A drone's roof has a data port that must stay shut against rain and dust, open with a fingernail, and never lose its lid. Measured from the port's middle and the roof's surface, the opening is 6.6 × 13 mm, with a 0.45 mm undercut at each end of its long axis, starting 1.1 mm down; a 3.2 × 9 mm socket collar, 0.6 mm aft, reaches to 0.3 mm below the surface, a 1 × 11 mm memory card, 2.1 mm ahead, to 1.6 mm below it, and the deck round them lies 2.6 mm down. The lid must also cover a 3.5 mm threaded insert 6.6 mm aft, may use a 1.8 mm hole through the 2.6 mm roof, 6.8 mm aft and 5.6 mm aside, and meets a nail recess that ends 4.5 mm ahead; it works from -20 to +55 °C, 3,000 a year.

The lid has to snap, bend and stay attached, so one elastic piece does all three: injection-moulded TPU.

Its plate is 14.5 × 16 × 1.6 mm, set off-centre to cover both port and insert. The front edge overhangs the nail recess by about 1 mm, which gives the nail its grip. Below the plate a hollow rim enters the port by 2.2 mm, 0.4 mm short of the deck. It is hollow because the socket's collar stands almost level with the roof; a solid plug would hit it. A 0.3 mm barb at each end snaps under the port's lip.

At the full 2.2 mm, the rim's front wall would hit the memory card: it would overlap the card by 0.2 mm, and the roundings inside its corners by about 0.5 mm, over the last 0.6 mm of its depth. So the middle 11.6 mm of that wall, together with those roundings, is only 1.3 mm deep, which leaves 0.3 mm over the card.

A 1.6 mm stem, 9.5 mm long, passes the small hole and ends in a 2.6 mm bulb that has to be pushed through. The lid can rise about 5 mm before the bulb stops it. That frees the 2.2 mm rim, and the lid then swings aside on its stem. The soft material lets the barbs leave a straight-pull mould, but not the bulb: to follow the stem's 1.44 mm neck out of the steel it would have to squeeze to a third of its section, and could tear or stay stretched. So the mould needs a pair of slides that close round stem and bulb.

CAD program (CadQuery, mm):

```python
"""Port flap. The origin is the middle of the plate's underside, on the roof's surface and 1.7 mm aft of the port's middle; x points aft, z up.
FLAP_X, PORT_X and TETHER count from the drone's own origin."""

import cadquery as cq

FLAP_X = -17
FLAP = (14.5, 16, 1.6)
PORT_X = -18.7
PORT = (6.6, 13)
PORT_LIP, FLAP_BARB = 1.1, 0.3  # a barb at each end of the flap snaps under the port's lip
TETHER, TETHER_D, TETHER_L = (-11.9, 5.6), 1.6, 9.5  # the flap lifts on this stem and swings aside


def oblong(length, width, radius):
    return cq.Sketch().rect(length, width).vertices().fillet(radius).reset()


def port_outline(longer=0):
    return oblong(PORT[0], PORT[1] + 2 * longer, 2)


port, stem, low = PORT_X - FLAP_X, TETHER_D / 2, -TETHER_L

flap = (
    cq.Workplane("XY")
    .placeSketch(oblong(FLAP[0], FLAP[1], 2))
    .extrude(FLAP[2], taper=5)
    .faces(">Z")
    .edges()
    .fillet(0.5)
)

levels = [(-2.2, -0.2), (-PORT_LIP - 0.25, FLAP_BARB), (-PORT_LIP, 0), (0, 0)]
plug = (
    cq.Workplane("XY")
    .placeSketch(*[port_outline(longer).moved(cq.Location((port, 0, z))) for z, longer in levels])
    .loft(ruled=True)
)

hollow = (
    cq.Workplane("XY", origin=(port, 0, -2.2))
    .placeSketch(oblong(PORT[0] - 2 * 0.9, PORT[1] - 2 * 0.9, 2 - 0.9))
    .extrude(2.2, taper=1)
)

# the front wall ends above the memory card
card_gap = cq.Workplane("XY", origin=(port - 2.5, 0, -2.3)).rect(2.6, 11.6).extrude(1, taper=1)

tether = (
    cq.Workplane("XZ", origin=(TETHER[0] - FLAP_X, TETHER[1], 0))
    .polyline([(0, 0), (stem, 0), (stem - 0.08, low + 1.8), (stem + 0.5, low + 1.5), (stem - 0.2, low), (0, low)])
    .close()
    .revolve(360, (0, 0, 0), (0, 1, 0))
)

result = flap.union(plug).cut(hollow).cut(card_gap).union(tether)
```
